Air enters the four ducts of a small drone through this part, which also closes the frame below it. Measure in mm from the floor, midway between the rotors: x left, y aft, z up.
- Propellers: 62.4 across, axes (±51,±37). Seen from above, front left and rear right turn clockwise.
- Lower frame: top at z 19.5; rings 66 inside, 68 outside; 2.2 holes at (±19.4,−53.5), (±17.7,50.1). Screws come from below: 1.7 mm at (±27,0), (±63,0), through a floor with its top at z 15.5, between end walls at x ±65; 1.4 mm at (±85,±25.9), (±51,±72.8), through ears with their tops at z 16.9, under flats that stand 0.07 mm proud of the ring. Two towers 5.9 across rise at (±8,47.5).
- Top cover: its foot stands at z 21, up to 37.2 wide, from y −66 to 57.
- Guards: barbs catch under a rim of radius 38.2, their faces at z 22.8; pegs of 2 mm at (±58.5,0) and 1.4 mm at (±32.9,±68.8).
- Flight board: 29.6 × 61, centred at y 10.5, already in place. Ahead of it the camera, its servo and two more towers stand within x ±14.6.
- Motor wires cross to the body within y ±16.
- Sideways knocks on the rims; 1 m falls at 150 g.
- 100,000 a year.

One moulding in ABS, with 1 mm walls, ties the four inlets together and keeps them in line. The four corners that carry the dowels are cored from below: solid, they would be some 4 mm thick, would sink, and slow the mould. Their walls are 1 mm, and some 2 mm where a core runs out. Each dowel goes on up through its core at its full 2 mm, since it would overhang a thinner rib and lock in the mould; a 1 mm rib ties it to the walls.

Each bell mouth starts at the 66 mm bore, curves out to 35.5 mm radius at z 22.9, and runs on as a 38° cone to the lip at z 24. Beside the body, over some 45° of each duct, the top cover's side cuts this flare off. The lip's underside at z 23 gives the guards' barbs their catch, with 0.2 mm of play.

A knock on the rim mustn't be left to screws and dowels alone. So on the open side a skirt 1 mm thick laps 1.2 mm down over the lower ring, and 3 mm at three tabs a duct, with 0.15 mm of clearance. Screws and dowels have 0.1 mm and touch first, so that the skirt shares the load once the rim gives a little more. For that, the skirt's inside is cut back at the flats over the ring's ears, which leaves 0.18 mm: a plain skirt would have only 0.03 mm at the flats' corners. Round screw bosses at (±63,0) would have only 0.06 mm to the lower frame's end walls, where shrinkage that is 0.1% out would jam them, so 0.1 mm is taken off their outer sides below the seam, which leaves 0.16 mm. The screws also stop the seam from lifting. Four 2 mm dowels place the part.

The plate between the ducts is hollow underneath, which leaves the wires a way to the body. The middle is open, so the frame passes over the plugged flight board with 0.3 mm a side, and a ledge at z 21 takes the top cover.

The part in CadQuery (millimetres):

```python
"""Duct frame."""

import math
import cadquery as cq

WALL = 1
DRAFT = 1
PLAY = 0.15  # between mouldings that nest
LEAD_IN = 0.3
ROTOR_X, ROTOR_Y = 51, 37
CHANNEL_BEARING = 42
ROTORS = {
    "front left": ((ROTOR_X, -ROTOR_Y), 180 - CHANNEL_BEARING),
    "rear left": ((ROTOR_X, ROTOR_Y), 180 + CHANNEL_BEARING),
    "rear right": ((-ROTOR_X, ROTOR_Y), -CHANNEL_BEARING),
    "front right": ((-ROTOR_X, -ROTOR_Y), CHANNEL_BEARING),
}
DUCTS = [at for at, _ in ROTORS.values()]
SEATS = [cq.Location((*at, 0), (0, 0, 1), bearing) for at, bearing in ROTORS.values()]
BORE_R, LIP_R = 33, 38.2
RING_Z, SEAM_Z, LEDGE_Z, LIP_Z = 14.5, 19.5, 21, 24
FLARE_KNEE, FLARE_SLOPE = (35.5, 22.9), 38
WEB_ROOT, WEB_TANGENT = (15.6, 58), 127  # nose and tail webs: corner at the fuselage, bearing on the lip
WEB_FOOT = [(15.8, 54.6), (28.1, 61.6)]  # the same edge below the web's plate
CORNER_CORE = [(17.7, 47), (23.3, 47), (23.3, 57.6), (17.2, 54.1)]  # hollow in each corner that carries a dowel; the bell mouth's back bounds it too
WEB_END = 67  # of the web between a pair of ducts
SADDLE = [(10, 31.4), (21, 28.5), (32, 26.6), (43, 25.2)]  # x and z of the ridge from fuselage to web
SADDLE_HALF, SADDLE_CROWN = 23, 50
FORK_X, FORK_W = 33.5, 2.6
WIRE_GATE = 16  # half length of the way from the webs into the fuselage
LAP_LOW, LAP_T = 18.3, WALL  # round its open side each bell mouth laps over the lower ring
LAP_TAB_LOW, LAP_TAB_ARC = 16.5, 9  # the lap runs on down in a tab under each hook of the cage
RING_SCREWS, RING_SCREW_R = (-18, 90), 35.8  # bearings in the rear left duct, and radius, of the screws that lock that seam
RING_EAR_Z = 15.7
RING_EAR_T = 1.2
RING_EAR_W = 3.8  # of the ears, and of the flats over them
HAND_DOT, HAND_DOT_D, HAND_DOT_Z = (34.3, 24), 2.2, 22.2  # radius and bearing from the wire channel: marks the ducts of the clockwise rotors
RIM_FROM, RIM_TO = -61, 121
INNER_NODE, OUTER_NODE = (-2.9, -2.2), (5.4, 1.9)
SPOKES = [(INNER_NODE, -88.5), (OUTER_NODE, -34), (OUTER_NODE, 64.5), (INNER_NODE, 114)]
HOOKS = (-46, 34, 111)
BRIDGE_PEG_X = 7.5
BRIDGE_PEG_D = 2
END_PEG_R = 36.6
END_PEG_D = 1.4
COVER = [
    (-68, 14.7, 24.3, 14.0, 40.0, 11.7, 42.6, 42.9),
    (-56, 15.8, 24.0, 14.9, 40.5, 11.7, 43.3, 43.6),
    (-44, 16.6, 23.0, 15.1, 40.8, 11.8, 43.8, 44.2),
    (-32, 16.9, 23.0, 15.2, 41.2, 12.2, 43.9, 44.4),
    (-20, 17.8, 25.5, 15.2, 41.6, 12.7, 43.7, 44.3),
    (-8, 18.5, 29.0, 15.0, 41.6, 12.9, 43.1, 43.7),
    (4, 18.6, 29.4, 14.7, 40.5, 12.7, 41.8, 42.4),
    (16, 18.0, 26.4, 14.2, 38.1, 12.3, 39.3, 39.9),
    (28, 17.0, 23.4, 13.6, 34.9, 11.6, 36.1, 36.7),
    (40, 16.8, 23.2, 13.2, 31.7, 10.9, 32.9, 33.5),
    (52, 16.1, 24.0, 13.0, 28.2, 10.2, 29.4, 29.9),
    (64, 14.4, 23.0, 12.2, 24.8, 9.2, 25.8, 26.2),
]
SHOULDER_R = 2
NOSE_Y, NOSE_R, CHEEK_SWEEP = -66, 7, 60  # front of the cheeks, their round, and the slant of their outer facet
TAIL_Y, TAIL_R = 56.8, 4
WINDOW_X = 11.1
SHELL_SCREW, SMALL_SCREW = 1.7, 1.4
PILOT, BOSS = 0.8, 2.2  # as parts of the thread's diameter
COVER_POSTS = [(s * x, y, z) for x, y, z in ((11.6, -23.3, 34), (8, 47.5, 24)) for s in (1, -1)]
TOWER_D = 5.6
WEB_SCREWS = [(s * x, 0) for x in (27, 63) for s in (1, -1)]
BELLY_SCREWS = [(s * x, y) for x, y in ((19.4, 53.5), (17.7, -50.1)) for s in (1, -1)]
DOWELS, DOWEL_D = [(x, -y) for x, y in BELLY_SCREWS], 2  # locate the duct frame on the lower frame
FLIGHT = (29.6, 61, 1)
FLIGHT_Y = 10.5


def polar(radius, degrees, at=(0, 0)):
    return at[0] + radius * math.cos(math.radians(degrees)), at[1] + radius * math.sin(math.radians(degrees))


def facing(bearing):
    """The ducts' centres, looking along bearing in the rear left duct and along its mirror images in the others."""
    dx, dy = polar(1, bearing)
    return [cq.Location((x, y, 0), (0, 0, 1), math.degrees(math.atan2(dy * y / ROTOR_Y, dx * x / ROTOR_X))) for x, y in DUCTS]


def placed(shape, places):
    """Copies of the shape, one at each place."""
    return cq.Workplane("XY").newObject([shape.moved(place) for place in places])


def both_sides(half):
    """An outline from its half on +x."""
    return [*half, *((-x, y) for x, y in reversed(half))]


def four_quarters(quarter):
    """An outline from its quarter on +x and +y, which is listed from the y axis outward."""
    return both_sides([*((x, -y) for x, y in quarter), *reversed(quarter)])


def oblong(x0, x1, y0, y1):
    return [(x0, y0), (x1, y0), (x1, y1), (x0, y1)]


def inset(points, wall):
    """The corners of a polyline that runs anticlockwise, moved inward by wall."""
    ways = [(cq.Vector(*b) - cq.Vector(*a)).normalized() for a, b in zip(points, points[1:])]
    normals = [cq.Vector(-way.y, way.x) for way in ways]
    return [(cq.Vector(*p) + (a + b) * (wall / (1 + a.dot(b)))).toTuple()[:2] for p, a, b in zip(points[1:], normals, normals[1:])]


def prism(points, z0, z1, lean=DRAFT):
    """The outline at z0, drawn to z1 and narrowing on the way."""
    ring = [points[-1], *points, points[0]]
    area = sum(xa * yb - xb * ya for (xa, ya), (xb, yb) in zip(ring[1:], ring[2:]))
    step = abs(z1 - z0) * math.tan(math.radians(lean)) * math.copysign(1, area)
    near = [cq.Vector(x, y, z0) for x, y in points]
    far = [cq.Vector(x, y, z1) for x, y in inset(ring, step)]
    flanks = [[near[i - 1], near[i], far[i], far[i - 1]] for i in range(len(near))]
    faces = [cq.Face.makeFromWires(cq.Wire.makePolygon(loop, close=True)) for loop in (near, far, *flanks)]
    return cq.Solid.makeSolid(cq.Shell.makeShell(faces))


def pin(at, d, z0, z1, lean=DRAFT):
    """A boss or a cored hole, d across at z0 and narrowing toward z1."""
    foot, way, high = cq.Vector(*at, z0), cq.Vector(0, 0, z1 - z0), abs(z1 - z0)
    if lean:
        return cq.Solid.makeCone(d / 2, d / 2 - high * math.tan(math.radians(lean)), high, foot, way)
    return cq.Solid.makeCylinder(d / 2, high, foot, way)


def bore(at, d, z0, z1, lean=0):
    """A cored hole with a lead-in at its mouth, z0."""
    return pin(at, d, z0, z1, lean).fuse(pin(at, d + 2 * LEAD_IN, z0, z0 + math.copysign(LEAD_IN + 0.1, z1 - z0), 45))


def cover_section(row, wall):
    y, half, knee, *upper, crown = row
    lean = math.tan(math.radians(DRAFT))
    skirt = [(half - wall, LEDGE_Z), *inset([(half, LEDGE_Z), (half - lean * (knee - LEDGE_Z), knee), tuple(upper[:2]), tuple(upper[2:]), (0, 2 * crown - upper[3])], wall)]
    section = (
        cq.Workplane("XZ", origin=(0, y, 0))
        .polyline([*((-x, z) for x, z in reversed(skirt)), *skirt])
        .threePointArc((0, crown - wall), (-skirt[-1][0], skirt[-1][1]))
        .close()
        .val()
    )
    shoulders = sorted(section.Vertices(), key=lambda v: v.Z)[-4:]
    return section.fillet2D(SHOULDER_R - wall, shoulders)


def cheek_section(x, wall):
    """The cover's ends from the side at x. Beyond the window the nose sweeps back and down."""
    beyond = max(abs(x) - WINDOW_X - 0.9 + wall / 2, 0)
    front, rear = NOSE_Y + wall + beyond * math.tan(math.radians(CHEEK_SWEEP)), TAIL_Y - wall
    crest = COVER[1][-1] - 1.2 - wall - beyond * 1.1
    corners = [(front - 0.1, LEDGE_Z - 3), (front + 0.5, crest), (front + 40, crest + 12), (rear - 26, crest + 12), (rear + 0.6, 26 - wall / 2), (rear + 0.8, LEDGE_Z - 3)]
    section = cq.Wire.makePolygon([cq.Vector(x, y, z) for y, z in corners], close=True)
    brow = min(section.Vertices(), key=lambda v: math.hypot(v.Y - corners[1][0], v.Z - corners[1][1]))
    return section.fillet2D(NOSE_R - wall, [brow])


def cover_body(wall=0):
    """The solid top cover, less wall all round."""
    edge = WINDOW_X + 0.9 - wall / 2
    nose = cq.Solid.makeLoft([cheek_section(x, wall) for x in (-20, -edge, edge, 20)], True)
    plan = both_sides([(25, NOSE_Y - 5), (25, TAIL_Y - wall * 1.5 - 14), (11.5 - wall / 2, TAIL_Y - wall)])
    tail = (
        cq.Workplane("XY", origin=(0, 0, LEDGE_Z - 3))
        .placeSketch(cq.Sketch().polygon([*plan, plan[0]]).vertices(">Y").fillet(2 * TAIL_R - wall))
        .extrude(30, taper=DRAFT)
    )
    body = cq.Solid.makeLoft([cover_section(row, wall) for row in COVER])
    return cq.Workplane(obj=body).intersect(nose).intersect(tail)


RING_EARS = [place for bearing in RING_SCREWS for place in facing(bearing)]


def bell_mouth(wall=0):
    """The air in a duct's mouth, with its cone carried on upward; with wall, all that lies inside the mouth's back."""
    knee = polar(wall, FLARE_SLOPE - 90, FLARE_KNEE)
    throat, top = (BORE_R + wall, SEAM_Z), polar(14, FLARE_SLOPE, knee)
    return (
        cq.Workplane("XZ")
        .moveTo(0, top[1])
        .lineTo(*top)
        .lineTo(*knee)
        .tangentArcPoint(throat, relative=False)
        .lineTo(throat[0], SEAM_Z - 2)
        .lineTo(0, SEAM_Z - 2)
        .close()
        .revolve(360, (0, 0), (0, 1))
        .rotate((0, 0, 0), (0, 0, 1), 5)
        .val()
    )


def web_plan():
    """The plate that joins ducts and fuselage."""
    return four_quarters([WEB_ROOT, polar(LIP_R - 0.1, WEB_TANGENT, (ROTOR_X, ROTOR_Y)), (WEB_END, 14)])


def web_foot_plan():
    """The walls under that plate, which go on down in the lower frame."""
    quarter = [*WEB_FOOT, (WEB_END - 0.9, 14)]
    return both_sides([*((x, -y) for x, y in quarter), *reversed(quarter), (WEB_FOOT[0][0] - 2, WEB_ROOT[1] - 0.1)])


def saddle(wall=0):
    """The ridge that rises from the web on +x to the fuselage."""
    sections = []
    for x, z in SADDLE:
        edge = z - wall - SADDLE_HALF**2 / (2 * SADDLE_CROWN)
        sections.append(
            cq.Workplane("YZ", origin=(x, 0, 0))
            .moveTo(-SADDLE_HALF, edge)
            .threePointArc((0, z - wall), (SADDLE_HALF, edge))
            .lineTo(SADDLE_HALF, RING_Z)
            .lineTo(-SADDLE_HALF, RING_Z)
            .close()
            .val()
        )
    # the ridge forks toward the two lips
    fork = cq.Workplane("XY", origin=(FORK_X + 15, 0, LIP_Z - wall)).slot2D(30 + wall, FORK_W + wall).extrude(5, taper=-32)
    above = cq.Workplane("XY", origin=(0, 0, SEAM_Z - wall)).box(200, 200, 50, centered=(True, True, False))
    return cq.Workplane(obj=cq.Solid.makeLoft(sections)).cut(fork).intersect(above)


def duct_frame_hollow():
    """All that is free under the duct frame."""
    under = LIP_Z - WALL
    skirt = COVER[6][1] + PLAY + WALL - 0.4
    middle = [(12, -WIRE_GATE), (skirt, -WIRE_GATE), (skirt, -28), (WEB_END - 2, -28), (WEB_END - 2, 28), (skirt, 28), (skirt, WIRE_GATE), (12, WIRE_GATE)]
    side = saddle(WALL + 0.2).intersect(prism(middle, SEAM_Z - 1, 35)).union(prism(middle, SEAM_Z - 1, under - 0.2))
    for s in (1, -1):
        side = side.union(prism([(x, s * y) for x, y in CORNER_CORE], SEAM_Z - 1, under - 0.2))
    return (
        cq.Workplane(obj=prism(oblong(-95, 95, -80, 80), SEAM_Z - 1, under, 0))
        .cut(prism(web_foot_plan(), under + 0.1, SEAM_Z - 2))
        .cut(prism(web_plan(), under + 0.1, under - 0.25, 0))
        .union(side)
        .union(side.rotate((0, 0, 0), (0, 0, 1), 180))
        .cut(placed(bell_mouth(WALL), [cq.Location((x, y, 0)) for x, y in DUCTS]))
    )


def lap(low, arc):
    """A length of the skirt that goes over the lower ring, its middle on +x."""
    inner = BORE_R + WALL + PLAY
    profile = [(BORE_R + WALL / 2, SEAM_Z), (inner, SEAM_Z), (inner, low + LEAD_IN), (inner + LEAD_IN, low), (inner + LAP_T, low), (inner + LAP_T + 0.08, SEAM_Z + 2.2), (inner, SEAM_Z + 2.2)]
    return cq.Workplane("XZ").polyline(profile).close().revolve(arc, (0, 0), (0, 1)).rotate((0, 0, 0), (0, 0, 1), -arc / 2).val()


def on_spoke(node, bearing, r):
    """Where a spoke crosses the radius r."""
    along = node[0] * math.cos(math.radians(bearing)) + node[1] * math.sin(math.radians(bearing))
    return polar(math.sqrt(along**2 + r**2 - math.hypot(*node) ** 2) - along, bearing, node)


def make_duct_frame():
    ridge = saddle()
    frame = cq.Workplane(obj=prism(web_plan(), SEAM_Z, LIP_Z, 0))
    for at in DUCTS:
        frame = frame.union(pin(at, 2 * LIP_R, SEAM_Z, LIP_Z, 0))
    frame = frame.union(ridge).union(ridge.rotate((0, 0, 0), (0, 0, 1), 180))
    frame = frame.cut(duct_frame_hollow())
    for at in WEB_SCREWS:
        top = 26.8 if abs(at[0]) < FORK_X else LIP_Z - 0.5
        frame = frame.union(pin(at, BOSS * SHELL_SCREW, RING_Z + WALL, top, -DRAFT))
        frame = frame.cut(bore(at, PILOT * SHELL_SCREW + 0.04, RING_Z + WALL, LIP_Z - 1.5, 0.6))
    # the outer bosses clear the lower frame's end walls by more than the screws' play
    for s in (1, -1):
        frame = frame.cut(prism(oblong(s * (WEB_END - 2.25), s * WEB_END, -2, 2), RING_Z, SEAM_Z))
    for x, y in DOWELS:  # each runs on up through its cored corner, with a rib across it
        frame = frame.union(pin((x, y), DOWEL_D, SEAM_Z, LIP_Z - WALL / 2, -DRAFT))
        frame = frame.union(pin((x, y), DOWEL_D, SEAM_Z, SEAM_Z - 2, 3))
        frame = frame.union(prism(oblong(math.copysign(17, x), math.copysign(21.9, x), y - WALL / 2, y + WALL / 2), SEAM_Z, LIP_Z - WALL / 2, -0.5))

    # the seam of each duct is lapped, and screwed from below
    frame = frame.union(placed(lap(LAP_LOW, RIM_TO - RIM_FROM), facing((RIM_FROM + RIM_TO) / 2)))
    frame = frame.union(placed(lap(LAP_TAB_LOW, LAP_TAB_ARC), [place for bearing in HOOKS for place in facing(bearing)]))
    frame = frame.union(placed(pin((RING_SCREW_R, 0), BOSS * SMALL_SCREW, RING_EAR_Z + RING_EAR_T, LIP_Z - WALL / 2, -DRAFT), RING_EARS))
    frame = frame.cut(placed(bore((RING_SCREW_R, 0), PILOT * SMALL_SCREW, RING_EAR_Z + RING_EAR_T, RING_EAR_Z + 5.6), RING_EARS))
    flat = oblong(BORE_R, BORE_R + WALL + 0.25, -RING_EAR_W / 2 - 0.2, RING_EAR_W / 2 + 0.2)
    frame = frame.cut(placed(prism(flat, SEAM_Z, RING_EAR_Z, 0), RING_EARS))  # clears the flats over the ears
    frame = frame.cut(placed(bell_mouth(), [cq.Location((x, y, 0)) for x, y in DUCTS]))
    frame = frame.union(placed(pin(polar(*HAND_DOT), HAND_DOT_D, SEAM_Z, HAND_DOT_Z, 3), SEATS[0::2]))

    # holes for the cages' pegs
    x, y = on_spoke(*SPOKES[-1], END_PEG_R)
    frame = frame.cut(
        cq.Workplane("XY", origin=(0, 0, SEAM_Z))
        .rarray(2 * (ROTOR_X + BRIDGE_PEG_X), 1, 2, 1)
        .circle(BRIDGE_PEG_D / 2 + 0.1)
        .rarray(2 * (ROTOR_X + x), 2 * (ROTOR_Y + y), 2, 2)
        .circle(END_PEG_D / 2 + 0.1)
        .extrude(LIP_Z - SEAM_Z)
    )

    # the top cover stands in here, on a ledge
    foot = cover_body(-PLAY).faces("<Z").val()
    frame = frame.cut(cq.Solid.extrudeLinear(foot, cq.Vector(0, 0, 35 - LEDGE_Z)))

    # it goes on over the plugged flight board; a plate in the tail ties its two sides
    deep = LEDGE_Z - SEAM_Z
    opening = (
        cq.Workplane("XY", origin=(0, FLIGHT_Y, SEAM_Z))
        .rect(FLIGHT[0] + 0.6, FLIGHT[1] + 1)
        .extrude(deep)
        .union(prism(oblong(WALL - COVER[1][1], COVER[1][1] - WALL, NOSE_Y, 0), SEAM_Z, LEDGE_Z, 0))
        .union(cq.Workplane("XY", origin=(0, 0, SEAM_Z)).rect(2 * COVER[6][1] + 1, 2 * WIRE_GATE - 2).extrude(deep))
    )
    towers = (
        cq.Workplane("XY", origin=(0, 0, SEAM_Z))
        .pushPoints([(x, y) for x, y, _ in COVER_POSTS[2:]])
        .circle(TOWER_D / 2 + 0.4)
        .extrude(deep)
    )
    return frame.cut(opening).cut(towers)


result = make_duct_frame()
```
